Body of a camera head's axis drive, 2,000 a year, dry outdoor use. Datum: output axis Z, disc toward −Z, motor toward +X.
- Flanged output bearings: 24 x 5, outer face at Z −27.5; 21 x 5, outer face at Z 23.5. Felt, 36 across, on the disc side. Round cover, 28.5 x 0.8, flush at Z 27.5.
- Wheel: 34 across, Z ±3; hub 20 across, to Z 17.5.
- Worm carrier: axis at Y 21.2, Z 0; section 20 x 30; seat at X 17.5; M4 screws at Y 15.2, Z ±11.2. It slides along Y on a 24 mm tab centred at Z −2.5, pushed by M3 screws.
- Motor: 42.3 square, on the worm's axis, from X 29.5 to 67.5; its damper sits at X 23.5 on a 22 mm pilot and two M3 screws. It sheds 5.4 W through 3 mm pads. A coupling, 12 across, from X 17.8 to 27, joins it to the worm through the bulkhead.
- End caps: 70 x 55 at X −19, 55 x 55 at X 72; M3 screws 3.5 mm inside the edges.
- A 3.6 mm lead in a grommet 4.4 wide, 5.2 over its outer 0.8 mm; 1/4"-20 and 3/8"-16 sockets.

Output torque peaks at 3 N m.

Two thousand a year pays for a die, and a casting gives the rooms, bosses and ribs in one shot, so this is A380. Two rooms open at the ends with 1° of draft and leave a 3 mm bulkhead between them. At the open ends the side walls are 2.5 mm and the walls that carry the output bearings 3 mm, with 30 mm bosses.

The box is 55 mm deep at the motor and steps out to 70 mm only round the wheel. Both bearing seats are bored on one line. The carrier's seat is a pad 0.5 mm proud of the bulkhead, so the cutter faces only that. Beside it a 24 mm slot guides the tab and keeps the worm in the wheel's middle plane.

Three ribs keep the wheel's hub centred until the shaft comes. Raised lands beside the motor squeeze the heat pads. The lead's notch is open at the rim, so a lead with its plug on can be laid in.

CAD program (FreeCAD, mm):

```python
"""Housing."""

import math

import FreeCAD as App
import Part
from FreeCAD import Vector

M3 = (3, 0.5, 2.5)
M4 = (4, 0.7, 3.3)
QUARTER = (6.35, 1.27, 5.1)  # 1/4"-20 UNC, camera thread to ISO 1222
THREE_EIGHTHS = (9.525, 1.5875, 8)  # 3/8"-16 UNC, tripod thread to ISO 1222
M3_CLEAR, LEAD_IN, DRILL_POINT = 3.4, 0.3, 140
SEAT_PRESS = 0.01
SLIP = 0.02
BOX, EDGE_R = 55, 2.5
HALF = BOX / 2
X_GEAR, X_STEP, X_MOTOR = -19, 21, 72
Y_STEP, Y_FRONT = -20, -5
Y_REAR, Y_MID = Y_FRONT + BOX, Y_FRONT + HALF
WALL, DECK, CORE_DRAFT, CAST_R = 2.5, 3, 1, 0.8  # side walls, bearing walls, draft and corners of the rooms
BULKHEAD_FROM, BULKHEAD_TO = 18, 21
CORNER, CORNER_RIB = 3.5, 6.5  # cap screws and their ribs, from the outer faces
CAP_THREAD, CAP_DRILL = 9, 11
PANEL_X, PANEL_L, PANEL_W, PANEL_R, PANEL_DEPTH = -0.5, 27, 39, 4, 0.4
EJECTOR_D, EJECTOR_DEPTH, EJECTOR_Z = 5, 0.2, 21.5
EJECTORS = [(-15, Y_STEP), (14, Y_STEP), (28.5, Y_FRONT), (68.5, Y_FRONT)]
REAR_SOCKET_X, RINGS, RING_W, RING_DEPTH = 23, (13, 25, 37), 1, 0.4
REAR_THREAD, REAR_DRILL, REAR_BOSS_Y = 7, 9, 39.5
JACK_X = 21
JACK_Z = (6.5, -11.5)
JACK_SPOT = 5.5
TOP_SOCKET_X, SOCKET_BOSS, SOCKET_CHAMFER = 18, 15, 0.5
SOCKET_THREAD, SOCKET_DRILL, TOP_BOSS_Z = 7, 9.5, 16.5
GROOVE_W, GROOVE_DEPTH = 5, 1.5
GROOVES = [((28, Y_MID), (59.5, Y_MID)), ((-3.5, Y_MID), (8.5, Y_MID)), ((TOP_SOCKET_X, 32.5), (TOP_SOCKET_X, 43.5))]
NOTCH_W = 4.4
NOTCH_MOUTH = 5.2
NOTCH_STEP = 0.8
LEAD_X = 69.7
LEAD_Z = -2
COVER_SEAT = 29
COVER_T = 0.8
CAP_DRAFT = 1.5
GEAR_CAP_W = Y_REAR - Y_STEP
MODULE = 0.8
TEETH = 40
WORM_PITCH_D = 10.4
WHEEL_PITCH_D = MODULE * TEETH
WORM_Y = (WHEEL_PITCH_D + WORM_PITCH_D) / 2
NEST_R, NEST_Z, NEST_RIB, NEST_FROM = 10.6, 16.2, 3, -5  # with the cover side down, the wheel stands on its hub between three ribs until the shaft comes
CHANNEL_W, CHANNEL_DEPTH = 9, 0.4  # room for the wheel in the stepped wall
BEARING_D = 24
BEARING_W = 5
BEARING_FLANGE = 26
UPPER_BEARING_D = 21
UPPER_BEARING_FLANGE = 23
UPPER_BEARING_Z = 23.5
BEARING_FLANGE_T, FLANGE_PLAY, BEARING_BOSS = 1.1, 0.3, 30
BEARING_SEAT, UPPER_SEAT = BEARING_D + SLIP, UPPER_BEARING_D - SEAT_PRESS
CARRIER_H = 30
CARRIER_SEAT = 17.5
CARRIER_SCREWS = [(-6, -11.2), (-6, 11.2)]
WAY_Z, WAY_W, WAY_FROM, WAY_TO, WAY_R = sum(JACK_Z) / 2, 24, 3.8, 18, 4.2  # the slot in the bulkhead that keeps the worm in the wheel's middle plane
SEAT_FROM, SEAT_TO, SEAT_R = -10, 3, 4  # the bulkhead's machined pad
JACK_DEPTH = Y_REAR - WORM_Y - WAY_TO + WAY_R  # the mesh screws' threads run out into the slot
NEMA_HOLES = 31
NEMA_PILOT = 22
DAMPER_EARS = [(s * NEMA_HOLES / 2, s * NEMA_HOLES / 2) for s in (-1, 1)]
DAMPER_X = 23.5
DAMPER_BOSS = 8
PILOT_H = 1.2
COUPLING_ROOM = 15
LAND_W = 31
LAND_H = 0.5
LAND_TO = 64
LAND_RAMP = 5


def slope(angle):
    return math.tan(math.radians(angle))


def polygon(points):
    """A flat face with straight sides."""
    return Part.Face(Part.makePolygon([*points, points[0]]))


def turned(points):
    """A solid of revolution about Z through (radius, z) points."""
    return polygon([Vector(r, 0, z) for r, z in points]).revolve(Vector(0, 0, 0), Vector(0, 0, 1), 360)


def tapped(thread, length, depth, flat=False, chamfer_by=0.0):
    """A blind tapped hole that goes down from z = 0: the thread, and the tap drill's hole beyond it."""
    r, core = thread[0] / 2, thread[2] / 2
    mouth = [(r + chamfer_by, 0), (r, -chamfer_by)] if chamfer_by else [(r, 0)]
    return turned([(0, 0), *mouth, (r, -length), (core, -length), (core, -depth), (0, -depth - (0 if flat else core / slope(DRILL_POINT / 2)))])


def face_plane(at, out):
    z = Vector(*out)
    x = Vector(0, 1, 0) if out[0] else Vector(1, 0, 0)
    return App.Placement(Vector(*at), App.Rotation(x, z.cross(x), z, "ZXY"))


def put(shape, plane, x=0, y=0):
    """A shape moved to a point of a plane."""
    return shape.transformed((plane * App.Placement(Vector(x, y, 0), App.Rotation())).toMatrix())


def above(shape, at, out):
    """What a shape has on the outer side of a plane."""
    side = Part.makeBox(200, 200, 200, Vector(-100, -100, 0))
    return shape.common(put(side, App.Placement(at, App.Rotation(Vector(0, 0, 1), out))))


def outline(corners, inset=0.0):
    """A closed wire through counter-clockwise (x, y, radius) corners, moved in by inset."""
    points = [Vector(x, y, 0) for x, y, _ in corners]
    bends = []
    for i, (_, _, r) in enumerate(corners):
        a = (points[i] - points[i - 1]).normalize()
        b = (points[(i + 1) % len(points)] - points[i]).normalize()
        half = a.getAngle(b) / 2
        p = points[i] + Vector(-a.y - b.y, a.x + b.x, 0) * (inset / (1 + a.dot(b)))
        if r:
            r -= math.copysign(inset, a.x * b.y - a.y * b.x)
        reach = r * math.tan(half)
        middle = p + (b - a).normalize() * (r / math.cos(half) - r)
        bends.append((p - a * reach, middle, p + b * reach))
    edges = []
    for i, (start, middle, end) in enumerate(bends):
        if (end - start).Length > 1e-6:
            edges.append(Part.Arc(start, middle, end).toShape())
        edges.append(Part.LineSegment(end, bends[(i + 1) % len(bends)][0]).toShape())
    return Part.Wire(edges)


def rectangle(x, y, width, height, r=0):
    """The corners of a rectangle round (x, y)."""
    return [(x + a * width / 2, y + b * height / 2, r) for a, b in ((-1, -1), (1, -1), (1, 1), (-1, 1))]


def drafted(corners, height, angle):
    """An outline extruded up or down from z = 0, with walls that lean in."""
    end = outline(corners, abs(height) * slope(angle)).translated(Vector(0, 0, height))
    return Part.makeLoft([outline(corners), end], True, True)


def notched(width, height, notch_w, notch_h, nose_r, root_r):
    """The corners of a rectangle with its four corners notched out."""
    x, y = width / 2, height / 2
    nx, ny = x - notch_w, y - notch_h
    return [(-nx, -y, root_r), (nx, -y, root_r), (nx, -ny, nose_r), (x, -ny, root_r), (x, ny, root_r), (nx, ny, nose_r),
            (nx, y, root_r), (-nx, y, root_r), (-nx, ny, nose_r), (-x, ny, root_r), (-x, -ny, root_r), (-nx, -ny, nose_r)]


def slot(a, b, r):
    """A slot's wire round the line from a to b."""
    a, b = Vector(*a), Vector(*b)
    along = (b - a).normalize() * r
    across = Vector(-along.y, along.x, 0)
    return Part.Wire([
        Part.LineSegment(a - across, b - across).toShape(),
        Part.Arc(b - across, b + along, b + across).toShape(),
        Part.LineSegment(b + across, a + across).toShape(),
        Part.Arc(a + across, a - along, a - across).toShape(),
    ])


def corner_screws(width):
    return [(a * (width / 2 - CORNER), b * (HALF - CORNER)) for a in (-1, 1) for b in (-1, 1)]


ENDS = [(face_plane((X_GEAR, (Y_STEP + Y_REAR) / 2, 0), (-1, 0, 0)), GEAR_CAP_W), (face_plane((X_MOTOR, Y_MID, 0), (1, 0, 0)), BOX)]
REAR = face_plane((0, Y_REAR, 0), (0, 1, 0))  # its y is the box's -Z
NOTCH = face_plane((LEAD_X, Y_FRONT, LEAD_Z), (0, -1, 0))


def housing_skin():
    """The housing's outside, with all that the die prints on it."""
    lean = (Y_FRONT - Y_STEP) * slope(CAP_DRAFT)
    plan = [(X_GEAR, Y_STEP, 0), (X_STEP - lean, Y_STEP, EDGE_R + 0.5), (X_STEP, Y_FRONT, EDGE_R - 0.5),
            (X_MOTOR, Y_FRONT, 0), (X_MOTOR, Y_REAR, 0), (X_GEAR, Y_REAR, 0)]
    skin = Part.Face(outline(plan).translated(Vector(0, 0, -HALF))).extrude(Vector(0, 0, BOX))
    decks = [e for e in skin.Edges if abs(e.CenterOfMass.z) > HALF - 0.01]
    skin = skin.makeFillet(EDGE_R, [e for e in decks if X_GEAR + 1 < e.CenterOfMass.x < X_MOTOR - 1])
    panel = drafted(rectangle(0, 0, PANEL_L, PANEL_W, PANEL_R), -PANEL_DEPTH, 20)
    skin = skin.cut(put(panel, face_plane((PANEL_X, Y_STEP, 0), (0, -1, 0))))
    for x, y in EJECTORS:
        for s in (-1, 1):
            skin = skin.cut(Part.makeCylinder(EJECTOR_D / 2, EJECTOR_DEPTH, Vector(x, y, s * EJECTOR_Z), Vector(0, 1, 0)))
    for r in (d / 2 for d in RINGS):
        ring = turned([(r - RING_W / 2, 0), (r - RING_W / 4, -RING_DEPTH), (r + RING_W / 4, -RING_DEPTH), (r + RING_W / 2, 0)])
        skin = skin.cut(put(ring, REAR, REAR_SOCKET_X))
    for z in JACK_Z:
        skin = skin.cut(Part.makeCylinder(JACK_SPOT / 2, RING_DEPTH + 0.2, Vector(JACK_X, Y_REAR, z), Vector(0, -1, 0)))
    for a, b in GROOVES:
        top = slot(a, b, GROOVE_W / 2).translated(Vector(0, 0, HALF))
        bottom = slot(a, b, GROOVE_W / 2 - GROOVE_DEPTH * slope(8)).translated(Vector(0, 0, HALF - GROOVE_DEPTH))
        skin = skin.cut(Part.makeLoft([top, bottom], True, True))
    return skin


def room(end, depth):
    """What a slide leaves hollow, from one open end to the bulkhead, between the corner ribs."""
    plane, width = end
    mouth = notched(width - 2 * WALL, BOX - 2 * DECK, CORNER_RIB - WALL, CORNER_RIB - DECK, 1.5, 1.9)
    hollow = drafted(mouth, -depth, CORE_DRAFT)
    hollow = hollow.makeFillet(CAST_R, [e for e in hollow.Edges if e.CenterOfMass.z < 0.01 - depth])
    return put(hollow, plane)


def top_boss():
    r = SOCKET_BOSS / 2
    boss = turned([(0, TOP_BOSS_Z - r * slope(3)), (r, TOP_BOSS_Z), (r, HALF), (0, HALF)])
    return boss.translated(Vector(TOP_SOCKET_X, Y_MID, 0))


def bulkhead_plane(x):
    """Across the worm's axis."""
    return face_plane((x, WORM_Y, 0), (1, 0, 0))


def carrier_seat(x):
    """The pad on the bulkhead, with its face at x."""
    pad = rectangle((SEAT_FROM + SEAT_TO) / 2, 0, SEAT_TO - SEAT_FROM, CARRIER_H, SEAT_R)
    return put(drafted(pad, x - BULKHEAD_FROM, 10), bulkhead_plane(BULKHEAD_FROM))


def carrier_way():
    """The slot that guides the carrier's tab."""
    way = rectangle((WAY_FROM + WAY_TO) / 2, WAY_Z, WAY_TO - WAY_FROM, WAY_W, WAY_R)
    return Part.Face(outline(way))


def gear_room():
    """The wheel's room, round the two bearing bosses, the wheel's nest and the carrier's seat."""
    r = BEARING_BOSS / 2
    hollow = room(ENDS[0], BULKHEAD_FROM - X_GEAR)
    tangent = r * math.cos(math.radians(45))
    # The boss's straight side leaves its circle at meet
    inner, corner = Vector(-1, r - 0.1, 0), Vector(X_STEP, r + 1, 0)
    along = (corner - inner).normalize()
    reach = inner.dot(along)
    meet = inner + along * (math.sqrt(reach ** 2 - inner.dot(inner) + r ** 2) - reach)
    touch = Vector(-tangent, -tangent, 0)
    sides = Part.makePolygon([touch, Vector(-2 * tangent - Y_STEP, Y_STEP, 0), Vector(X_STEP, Y_STEP, 0), corner, meet])
    boss = Part.Face(Part.Wire([Part.Arc(meet, Vector(-r, 0, 0), touch).toShape(), *sides.Edges]))
    for side, z in ((1, UPPER_BEARING_Z - BEARING_W), (-1, HALF - BEARING_W)):
        block = boss.extrude(Vector(0, 0, side * HALF))
        hollow = hollow.cut(above(block, Vector(0, 0, side * z), Vector(slope(CORE_DRAFT), 0, side)))
    hollow = hollow.cut(top_boss())
    channel = drafted(rectangle(WALL, 0, 2 * WALL, CHANNEL_W, 1), BULKHEAD_FROM - X_GEAR, CORE_DRAFT)
    hollow = hollow.fuse(put(channel, face_plane((X_GEAR, Y_STEP + WALL - CHANNEL_DEPTH, 0), (1, 0, 0)))).removeSplitter()
    rail = NEST_R + NEST_RIB / 2 - BULKHEAD_FROM * slope(CORE_DRAFT)
    for y, tip in ((-rail, NEST_FROM), (rail, NEST_FROM), (0, NEST_R)):
        rib = drafted(rectangle(0, NEST_RIB, NEST_RIB, 2 * NEST_RIB), tip - BULKHEAD_FROM, CORE_DRAFT)
        hollow = hollow.cut(put(rib, face_plane((BULKHEAD_FROM, y, NEST_Z), (1, 0, 0))))
    return hollow.cut(carrier_seat(CARRIER_SEAT)).removeSplitter()


def motor_room():
    """The motor's room, round the bosses of the sockets and screws, the damper's pilot and the lands of the gap pads."""
    hollow = room(ENDS[1], X_MOTOR - BULKHEAD_TO).cut(top_boss())
    bosses = []
    for x, z, r in [(REAR_SOCKET_X, 0, 5), *[(JACK_X, z, 3.2) for z in JACK_Z]]:
        bosses.append(Part.makeCylinder(r, HALF, Vector(x, -z, -HALF)))
        web = [(BULKHEAD_FROM, -z - r - 0.4), (x + 0.3, -z - r + 0.05), (x + 0.3, -z + r - 0.05), (BULKHEAD_FROM, -z + r + 0.4)]
        bosses.append(polygon([Vector(a, b, 0) for a, b in web]).extrude(Vector(0, 0, -HALF)))
    bosses = put(bosses[0].multiFuse(bosses[1:]).removeSplitter(), REAR)
    hollow = hollow.cut(above(bosses, Vector(BULKHEAD_TO, REAR_BOSS_Y, 0), Vector(-slope(CORE_DRAFT), 1, 0)))
    rise = DAMPER_X - BULKHEAD_TO
    plane = bulkhead_plane(BULKHEAD_TO)
    pilot = put(Part.makeCone(NEMA_PILOT / 2 + rise * slope(2) - 0.05, NEMA_PILOT / 2 - PILOT_H * slope(2) - 0.05, rise + PILOT_H), plane)
    pilot = above(pilot, Vector(BULKHEAD_TO, WORM_Y + SEAT_TO, 0), Vector(-slope(3), -1, 0))
    ears = [put(Part.makeCone(DAMPER_BOSS / 2 + rise * slope(3), DAMPER_BOSS / 2, rise), plane, *at) for at in DAMPER_EARS + CARRIER_SCREWS]
    hollow = hollow.cut(pilot.multiFuse(ears).removeSplitter())

    def wall(x):
        return HALF - DECK - (X_MOTOR - x) * slope(CORE_DRAFT)

    land = [(BULKHEAD_FROM, HALF), (BULKHEAD_FROM, wall(BULKHEAD_FROM) - LAND_H), (LAND_TO, wall(LAND_TO) - LAND_H), (LAND_TO + LAND_RAMP, wall(LAND_TO + LAND_RAMP)), (LAND_TO + LAND_RAMP, HALF)]
    for side in (1, -1):
        profile = polygon([Vector(x, WORM_Y - LAND_W / 2, side * z) for x, z in land])
        hollow = hollow.cut(profile.extrude(Vector(0, LAND_W, 0)))
    return hollow.removeSplitter()


def bulkhead_holes():
    """Cored holes for the coupling and the damper's screws."""
    plane = bulkhead_plane(CARRIER_SEAT - 1)
    length = DAMPER_X + PILOT_H - CARRIER_SEAT + 1
    holes = [(0, 0, COUPLING_ROOM / 2), *[(x, y, M3_CLEAR / 2 - 0.05) for x, y in DAMPER_EARS]]
    return [put(Part.makeCone(r, r + length * slope(2), length), plane, x, y) for x, y, r in holes]


def notch_outline(width):
    """A U round the lead, open at the housing's rim."""
    r, rim = width / 2, X_MOTOR - LEAD_X
    bend = Part.Arc(Vector(0, r, 0), Vector(-r, 0, 0), Vector(0, -r, 0)).toShape()
    sides = Part.makePolygon([Vector(0, -r, 0), Vector(rim, -r, 0), Vector(rim, r, 0), Vector(0, r, 0)])
    return Part.Face(Part.Wire([bend, *sides.Edges]))


def lead_notch():
    return [put(notch_outline(width).extrude(Vector(0, 0, -depth)), NOTCH) for width, depth in ((NOTCH_MOUTH, NOTCH_STEP), (NOTCH_W, WALL + 0.5))]


def housing_casting():
    casting = housing_skin()
    for hollow in (gear_room(), motor_room(), *bulkhead_holes(), *lead_notch()):
        casting = casting.cut(hollow)
    return casting.removeSplitter()


lower, upper, cover = BEARING_SEAT / 2, UPPER_SEAT / 2, COVER_SEAT / 2
lower_flange, upper_flange = (BEARING_FLANGE + FLANGE_PLAY) / 2, (UPPER_BEARING_FLANGE + FLANGE_PLAY) / 2
low, high = BEARING_FLANGE_T - HALF, UPPER_BEARING_Z - BEARING_FLANGE_T
part = housing_casting()
# Both bearing seats in line, the flanges' recesses and the cover's
part = part.cut(turned([(0, -HALF), (lower_flange, -HALF), (lower_flange, low), (lower + LEAD_IN, low), (lower, low + LEAD_IN), (lower, 0), (upper, 0), (upper, high - LEAD_IN), (upper + LEAD_IN, high),
                        (upper_flange, high), (upper_flange, HALF - COVER_T), (cover, HALF - COVER_T), (cover, HALF), (0, HALF)]))
# The carrier's guide and threads, cut in one set-up with its seat
part = part.cut(put(carrier_way().extrude(Vector(0, 0, BULKHEAD_TO - BULKHEAD_FROM)), bulkhead_plane(BULKHEAD_FROM)))
for at in CARRIER_SCREWS:
    part = part.cut(put(Part.makeCylinder(M4[0] / 2, DAMPER_X - CARRIER_SEAT), bulkhead_plane(CARRIER_SEAT), *at))
for plane, width in ENDS:
    for at in corner_screws(width):
        part = part.cut(put(tapped(M3, CAP_THREAD, CAP_DRILL), plane, *at))
part = part.cut(tapped(THREE_EIGHTHS, SOCKET_THREAD, SOCKET_DRILL, True, SOCKET_CHAMFER).translated(Vector(TOP_SOCKET_X, Y_MID, HALF)))
part = part.cut(put(tapped(QUARTER, REAR_THREAD, REAR_DRILL, True, LEAD_IN), REAR, REAR_SOCKET_X))
for z in JACK_Z:
    part = part.cut(Part.makeCylinder(M3[0] / 2, JACK_DEPTH, Vector(JACK_X, Y_REAR, z), Vector(0, -1, 0)))

result = part.removeSplitter()
Part.show(result)
```
